The last cross-beam of a welded machine base carries one end of a cabinet with a strip straightener on top. Below, y runs across the machine from the base's operator end, and heights are from the floor.

- The base is 1260 mm wide, including a 5 mm plate that closes each end of the beam.
- Feet 15 mm thick lie under it at y 45 and 1215.
- Two rails, 90 mm square, meet its inner side at y 815 and 1215. Their tops are 105 mm high.
- Cabinet walls stand on it at y 42 and 778, each bringing about 2 kN (an estimate).
- A flat pad, 128 x 34 mm, sits on its outer side, centred at y 200 and 40 mm high. The tips of two M8 screws come 2 mm out of the pad's back, at y 150 and 250.
- It stands on a press-shop floor. 120 a year.

The beam has to meet 90 mm rails flush and stand on 15 mm feet, so it is 90 mm square tube in S235, sawn to 1250 mm. The two end plates make that 1260.

The wall is 5 mm. The cabinet wall at y 42 stands almost over a foot, so only the one at y 778 bends the beam: 2 kN x 733 x 437/1170 = 548 N m. On a section modulus of about 44,000 mm³ that is 12 MPa.

The corners are drawn with a 7 mm radius, which leaves the outer side flat from 22 mm above the floor, and the pad starts at 23. Cold-formed tube of this wall comes with 8 to 12 mm, so the flat may start as high as 27. The pad's lower edge then stands off the curve by up to 0.7 mm, which its fillet weld fills.

Two 9 mm holes through that side take the tips of the M8 screws. Without them the screws would strike the tube before they clamped.

A 6 mm hole in the underside vents the tube.

CAD program (CadQuery, mm):

```python
"""Exit beam, about its middle, which is 630 from the base's operator end and 60 above the floor; its outer side is +x.

BASE_FRONT, BASE_REAR and SENSOR_Y count from a line 410 in from the operator end, SENSOR_Z from the floor. SENSOR_ means the pad.
"""

import cadquery as cq

TUBE, TUBE_WALL, TUBE_R, CAP_T, FOOT_T = 90, 5, 7, 5, 15
BASE_FRONT, BASE_REAR = -410, 850
SENSOR_Y = -210
SENSOR_Z = 35
SENSOR_BOLTS = [(-50, 5), (50, 5)]


def make_base_tube(length):
    bore = TUBE - 2 * TUBE_WALL
    inside = cq.Workplane("XY").box(bore, length, bore).edges("|Y").fillet(TUBE_R - TUBE_WALL)
    tube = cq.Workplane("XY").box(TUBE, length, TUBE).edges("|Y").fillet(TUBE_R).cut(inside)
    vent = cq.Workplane("XY", origin=(0, 0, -TUBE / 2)).circle(6 / 2).extrude(TUBE_WALL)  # weld vent
    return tube.cut(vent)


def make_base_beam():
    return make_base_tube(BASE_REAR - BASE_FRONT - 2 * CAP_T)


y = SENSOR_Y - (BASE_FRONT + BASE_REAR) / 2
sensor_holes = (
    cq.Workplane("YZ", origin=(TUBE / 2, 0, 0))
    .pushPoints([(y + aside, SENSOR_Z + z - FOOT_T - TUBE / 2) for aside, z in SENSOR_BOLTS])
    .circle(9 / 2)
    .extrude(-TUBE_WALL)
)  # for the screws' tips

result = make_base_beam().cut(sensor_holes)
```
